Each axle of a small crawling robot turns in 2.5 mm holes in two wooden plates and has a plastic wheel pressed on each end; two axles per product make 40,000 a year. From the axle's centre, the plates' middles are at ±10.75 mm in the worse case, and push-on collars for a 2 mm shaft reach out to ±18 mm. The wheels have blind bores of 1.98 mm, 6.2 mm deep; each tyre's middle lies 1 mm inboard of its bore's floor, and the wheel's outside 2.4 mm beyond it. The robot may be 75 mm wide. A hand pressing on it puts 14 N on a wheel, and the axle must not stay bent. The same blank should also serve as a plain shaft that has to be at least 54 mm long.

The collars and bores fix the diameter at 2 mm, so strength has to come from the steel. The wheel's 14 N acts 18.2 mm outside the plate's middle: 255 N mm on a section modulus of 0.785 mm³ is 325 MPa. Mild steel would stay bent. I take 23MnB4 wire, cut and formed on a heading machine, then hardened to yield near 940 MPa.

A length of 60 mm suits the plain shaft too, so one blank serves both. It leaves about 6 mm between collar and wheel, and the robot is 65 mm wide over its wheels. A longer axle would only add bending.

Both ends have a 0.3 mm chamfer, to start the collars and wheels. A straight knurl is rolled on each end before hardening; it lies inside the wheels, so that they can't slip. Between the knurls the wire stays smooth, to run in the wood.

The part in CadQuery (millimetres):

```python
"""Axle. Its knurls are rolled on, and not drawn."""

import cadquery as cq

AXLE_D, AXLE_L, AXLE_CHAMFER = 2, 60, 0.3

result = (
    cq.Workplane("XY")
    .circle(AXLE_D / 2)
    .extrude(AXLE_L / 2, both=True)
    .faces("<Z or >Z")
    .edges()
    .chamfer(AXLE_CHAMFER)
)
```
